- Carries a turntable's complete drive in the cabinet's top, and lifts out with it.
- Datum: table axis, top face; angles from +X.
- Frame seat: recess 680 mm across, its floor 16 mm below the deck's top, with which this part is flush; bore 560 mm; twelve M20 threads on 620 mm, from 0 degrees.
- Reducer flange: 250 mm, in the middle.
- Reducer plate below: 330 mm across; twelve M12 on 296 mm, from 15 degrees; 10 mm dowel at (0, 148).
- Guard ring above: six M4 from below, on 510 mm.
- Two brush holders: 48 mm bodies at (±60, 195), with M6 screws 36 mm to either side in X.
- Zero bush: 16 mm spigot, 297.5 mm out at 75 degrees; pressed in, and stands 7 mm out below, in a 16.03 mm hole in the frame seat.
- Loads: 6.8 kN down, 981 N m tilt, 2,450 N m torque.
- 10 a year.

The plate bridges from the reducer plate's edge at 165 mm radius to the seat's bore at 280 mm, a lever of 115 mm. Tilt and weight give about 7.8 N per mm of rim there. Bending at the reducer plate's edge is 7.8 x 115 x (280 / 165) / (16² / 6) = 36 MPa. Between the brush holes only half the section is left, and it reaches about 45 MPa, which S235 carries easily.

A laser-cut blank is faced to 16 mm, bored and drilled. Rim and bore are 679.8 and 250.2 mm. This 0.2 mm of play is what can be milled reliably at such diameters, and both edges have 1 mm lead-ins.

The rim centres the plate and the bush's 15.97 mm press hole sets its angle, so the twelve 22 mm screw holes can be plain clearance holes. The reducer plate's dowel gets a 10.2 mm hole, because it only clocks.

The model, in build123d:

```python
"""Seat plate. Its rim is the drive's spigot in the frame, and its bore takes the reducer's flange."""

import math
from build123d import *

SEAT_PCD, SEAT_N, SEAT_M = 620, 12, 20
SEAT_D = 680
SEAT_T = 16
MOUNT_PCD = 296
MOUNT_N = 12
MOUNT_M = 12
MOUNT_ANGLE = 15
RING_D = 520
RING_T = 10
RING_N = 6
RING_M = 4
BREAK, LEAD_IN = 0.5, 1  # broken edges and lead-in chamfers
SLIP = 0.03  # comes off the diameter of the bush's hole, for the press fit
SEAT_PLAY = 0.2  # at the seat plate's rim and bore, which are too large to be milled closer
MASTER_PCD = 595
MASTER_ANGLE = 75
BUSH_SPIGOT_D = 16
DOWEL_SLIP = 10.2
MOUNT_DOWEL = (0, MOUNT_PCD / 2)
RV_FLANGE_D = 250
BRUSH_X = 60
BRUSH_Y = 195
HOLDER_D = 48
HOLDER_PLAY = 1
HOLDER_PITCH = 72
HOLDER_M = 6
BRUSHES = [(side * BRUSH_X, BRUSH_Y) for side in (-1, 1)]
CLEARANCE = {2.5: 2.9, 4: 4.5, 5: 5.5, 6: 6.6, 8: 9, 10: 11, 12: 13.5, 20: 22}  # ISO 273 medium
DOWN = (Align.CENTER, Align.CENTER, Align.MAX)


def circle_points(pcd, count=1, first=0):
    angles = [math.radians(first + 360 * k / count) for k in range(count)]
    return [(pcd / 2 * math.cos(a), pcd / 2 * math.sin(a)) for a in angles]


SEAT_SCREWS = circle_points(SEAT_PCD, SEAT_N)
MOUNT_SCREWS = circle_points(MOUNT_PCD, MOUNT_N, MOUNT_ANGLE)
MASTER_AT = circle_points(MASTER_PCD, 1, MASTER_ANGLE)[0]
SEAT_DOWELS = [(MOUNT_DOWEL, DOWEL_SLIP), (MASTER_AT, BUSH_SPIGOT_D - SLIP)]
RING_SCREWS = circle_points(RING_D - RING_T, RING_N)
HOLDER_SCREWS = [(x + side * HOLDER_PITCH / 2, y) for x, y in BRUSHES for side in (-1, 1)]


def turned(*corners):
    """The solid that a closed outline of (radius, z) sweeps about Z."""
    with BuildPart() as solid:
        with BuildSketch(Plane.XZ):
            Polygon(*corners, align=None)
        revolve(axis=Axis.Z)
    return solid.part


def chamfered_bore(d, thickness, size):
    """Goes down from z = 0 through a plate, with a lead-in at each mouth."""
    r = d / 2
    return turned((0, 0), (r + size, 0), (r, -size), (r, size - thickness), (r + size, -thickness), (0, -thickness))


def faced_disc(outside, bore, thickness):
    with BuildPart() as disc:
        Cylinder(outside / 2, thickness, align=DOWN)
        chamfer(disc.edges().filter_by(GeomType.CIRCLE), LEAD_IN)
        add(chamfered_bore(bore, thickness, LEAD_IN), mode=Mode.SUBTRACT)
    return disc.part


with BuildPart() as seat:
    add(faced_disc(SEAT_D - SEAT_PLAY, RV_FLANGE_D + SEAT_PLAY, SEAT_T))
    for points, d in ((SEAT_SCREWS, CLEARANCE[SEAT_M]), (MOUNT_SCREWS, CLEARANCE[MOUNT_M]), (RING_SCREWS, CLEARANCE[RING_M]), (HOLDER_SCREWS, HOLDER_M), (BRUSHES, HOLDER_D + HOLDER_PLAY)):
        with Locations(*points):
            Hole(d / 2)
    for point, d in SEAT_DOWELS:
        with Locations(point):
            add(chamfered_bore(d, SEAT_T, BREAK), mode=Mode.SUBTRACT)

result = seat.part
```
